This rail guides one edge of a circuit board through a placing machine; 600 a year. Datum: middle of its top edge, which sets board height. Positions are x along the travel, then depth below.

- NEMA 14 belt motors outside at −260, −222 and 260; M5 idler pins inside at −590, 222 and 590; all 17.4 down.
- Stand screws, M5: ±318 and ±362, 22 down.
- Clamp cylinders, 40 mm deep, outside at ±178, 52 to 86 down, each on two M4 screws 31 apart, 76 down.
- Each cylinder lifts a 24 x 10 mm arm through the rail, from 38 to 48 down, by 5 mm with 230 N. A vertical 6 mm pin in the arm needs guiding.
- A lip screwed on top takes that force through the board.
- Sensors at −430, 0 and 430 look through, just under the top.
- Belt guides inside, on M3 screws at ±110, ±315 and ±535, 10.4 down.
- A board stopper inside, on M3 screws at 226 and 240, 37 down.
- Two plates for the sensors' cables outside, on M4 screws at ±62 and ±138, 20 down.

The track ends at ±606, with 30 degree lead-ins 3 mm deep.

The clamps push up and the lip holds down, so I hang both on one plate and the force closes inside it. The plate is 12 mm 6061: enough for 8 mm guide bushes in its thickness, with 2 mm left on each side.

It is deep only where something hangs. Most of it is 42 mm deep and the middle 31 mm; at ±178 two lugs, 44 mm wide, reach 86 mm down for the cylinders. Each arm passes a window of 28 x 21 mm, which leaves 3 mm below it and 3 mm above it when raised. The strips beside the window are 8 mm wide. The cylinder's 230 N acts 26 mm off their middle, which gives about 17 MPa.

The laser cuts outline and windows. The top edge is then milled, as a laser edge is no height datum, and so are the lead-ins. Holes are drilled, reamed and tapped in a jig.

CAD program (FreeCAD, mm):

```python
"""Conveyor rail, drawn at its place in the machine: x along the travel, z up, its inside toward +y. The middle of its top edge is at (0, -212, 920)."""

import math
import FreeCAD as App
import Part
from FreeCAD import Vector

UP = Vector(0, 0, 1)
BACK = Vector(0, 1, 0)
PITCH = {2.5: 0.45, 3: 0.5, 4: 0.7, 5: 0.8, 6: 1, 8: 1.25, 10: 1.5, 12: 1.75}  # ISO 261 coarse
CLEAR = {2.5: 2.9, 3: 3.4, 4: 4.5, 5: 5.5, 6: 6.6, 8: 9, 10: 11, 12: 13.5}  # ISO 273 medium


def square(a, at=(0, 0)):
    """The four corners of a hole pattern."""
    return [(at[0] + i * a / 2, at[1] + j * a / 2) for i in (-1, 1) for j in (-1, 1)]


def row(pitch, count):
    return [pitch * (k - (count - 1) / 2) for k in range(count)]


EDGE_BREAK = 0.3  # on the edges at the rail's two ends, which hands meet
BOARD_Z = 920
BOARD = (460, 410, 1.6)
RAIL_Y, RAIL_T, RAIL_X, RAIL_LOW, RAIL_WAIST, LIP_T = BOARD[1] / 2 + 1, 12, 606, 878, 889, 3
PULLEY_D, FLAT_BELT, BELT_Z = 26, (3, 0.8), 916.4
PULLEY_Z = BELT_Z - FLAT_BELT[1] - PULLEY_D / 2
STAGES = [(-260, -590), (-222, 222), (260, 590)]  # drive pulley and idler of each belt
CLAMP_X = 178
CLAMP_Z = (834, 868)
CLAMP_BODY = 40
CLAMP_STROKE = 5
ARM_Z = CLAMP_Z[1] + 4
ARM_W = 24
ARM_T = 10
CLAMP_WINDOW = (ARM_Z - 3, ARM_Z + ARM_T + CLAMP_STROKE + 3)
CLAMP_BUSH = (8, 10)
CLAMP_GUIDES = [(x, -RAIL_Y - RAIL_T / 2) for x in (-CLAMP_X, CLAMP_X)]
LEAD_IN, LEAD_IN_ANGLE, LEAD_IN_H = 3, 30, 7  # IPC-SMEMA-9851 track ends
LEAD_IN_X = RAIL_X - LEAD_IN / math.tan(math.radians(LEAD_IN_ANGLE))
STOPPER_AT = (BOARD[0] / 2 + 3, 856)
STOPPER_H = 31
STAND_X = 340

# Places on the rail's broad faces are (x, z)
STAND_HOLES = [(x, 898) for x in row(44, 2)]
RAIL_SCREWS = [(s * STAND_X + x, z) for s in (-1, 1) for x, z in STAND_HOLES]
BELT_MOTORS_AT = [(x, PULLEY_Z) for x, _ in STAGES]
BELT_MOTOR_SCREWS = [point for at in BELT_MOTORS_AT for point in square(26, at)]  # NEMA 14
BELT_GUIDES_AT = [((a + b) / 2, BELT_Z - FLAT_BELT[1] - 6) for a, b in STAGES]
BELT_GUIDE_SCREWS = [(at + x, z) for at, z in BELT_GUIDES_AT for x in row(220, 2)]
LIP_SCREWS = [(x, -RAIL_Y - RAIL_T / 2) for x in row(40, 8) + [s * x for s in (-1, 1) for x in (200, 300, 460, 560)]]
LIP_SCREW_LENGTH = 10
CLAMP_SCREWS = [(at + x, CLAMP_Z[0] + 10) for at in (-CLAMP_X, CLAMP_X) for x in row(31, 2)]
SENSOR_PLATE_SCREWS = [(at + x, 900) for at in (-100, 100) for x in row(76, 2)]
BOARD_SENSORS_AT = [(x, BOARD_Z - 7) for x in (-430, 0, 430)]
SENSOR_SCREWS = [(at + x, z) for at, z in BOARD_SENSORS_AT for x in row(20, 2)]
STOPPER_SCREWS = [(STOPPER_AT[0] + x, STOPPER_AT[1] + STOPPER_H - 4) for x in row(14, 2)]


def span(width, middle=0):
    return middle - width / 2, middle + width / 2


def mirrored(half):
    """A whole outline from its right half."""
    return half + [(-x, z) for x, z in reversed(half)]


def prism(points, depth):
    return Part.Face(Part.makePolygon(points + points[:1])).extrude(depth)


def window(x, z, r):
    """A round-cornered opening through the rail."""
    box = Part.makeBox(x[1] - x[0], RAIL_T, z[1] - z[0], Vector(x[0], -RAIL_Y - RAIL_T, z[0]))
    return box.makeFillet(r, [e for e in box.Edges if e.BoundBox.YLength > RAIL_T / 2])


def bores(d, places):
    """Round holes through the rail's thickness."""
    return [Part.makeCylinder(d / 2, RAIL_T, Vector(x, -RAIL_Y - RAIL_T, z), BACK) for x, z in places]


def countersinks(d, places):
    """ISO 10642 heads, flush with the rail's inside."""
    return [Part.makeCone(0.5 * d, 1.12 * d, 0.62 * d, Vector(x, -RAIL_Y - 0.62 * d, z), BACK) for x, z in places]


def blind_thread(d, depth, places, top, pitches=3):
    """Tapped holes under z = top, drilled so many pitches deeper."""
    core, floor = round(d - PITCH[d] + 0.01, 1) / 2, depth + pitches * PITCH[d]
    tip = core * math.tan(math.radians(31))
    tools = []
    for x, y in places:
        tools += [
            Part.makeCylinder(d / 2, depth, Vector(x, y, top - depth)),
            Part.makeCylinder(core, floor - depth, Vector(x, y, top - floor)),
            Part.makeCone(0, core, tip, Vector(x, y, top - floor - tip)),
        ]
    return tools


IDLERS_AT = [(x, PULLEY_Z) for _, x in STAGES]


def make_conveyor_rail(stock=0):
    """stock: what is milled off its top edge, which sets the height of the board."""
    near, far = span(CLAMP_BODY + 4, CLAMP_X)
    corners = mirrored([(near, RAIL_WAIST), (near, CLAMP_Z[0]), (far, CLAMP_Z[0]), (far, RAIL_LOW), (RAIL_X, RAIL_LOW), (RAIL_X, BOARD_Z + stock)])
    rail = prism([Vector(x, -RAIL_Y - RAIL_T, z) for x, z in corners], BACK * RAIL_T)
    rail = rail.cut([window(span(ARM_W + 4, x), CLAMP_WINDOW, 1) for x in (-CLAMP_X, CLAMP_X)])
    if not stock:
        tools = [Part.makeCylinder(CLAMP_BUSH[0] / 2, BOARD_Z - CLAMP_Z[0], Vector(x, y, CLAMP_Z[0])) for x, y in CLAMP_GUIDES]
        for s in (-1, 1):
            z = BOARD_Z - LEAD_IN_H
            tools.append(prism([Vector(s * LEAD_IN_X, -RAIL_Y, z), Vector(s * RAIL_X, -RAIL_Y - LEAD_IN, z), Vector(s * RAIL_X, -RAIL_Y, z)], UP * LEAD_IN_H))
        rail = rail.cut(tools).removeSplitter()
        rail = rail.makeChamfer(EDGE_BREAK, [e for e in rail.Edges if abs(e.CenterOfMass.x) > RAIL_X - EDGE_BREAK])
    tools = [window(span(8, x), span(10, BOARD_Z), 1) for x, _ in BOARD_SENSORS_AT]  # the sensor sees the board's edge through it
    tools += bores(22.2, BELT_MOTORS_AT)
    tools += bores(5, IDLERS_AT)
    tools += bores(CLEAR[3], BELT_MOTOR_SCREWS) + countersinks(3, BELT_MOTOR_SCREWS)
    tools += blind_thread(3, math.ceil(LIP_SCREW_LENGTH - LIP_T + 1.5 * PITCH[3]), LIP_SCREWS, BOARD_Z)
    for d, places in ((5, RAIL_SCREWS), (3, BELT_GUIDE_SCREWS), (4, CLAMP_SCREWS), (4, SENSOR_PLATE_SCREWS), (3, SENSOR_SCREWS), (3, STOPPER_SCREWS)):
        tools += bores(d, places)
    return rail.cut(tools).removeSplitter()


result = make_conveyor_rail()
Part.show(result)
```
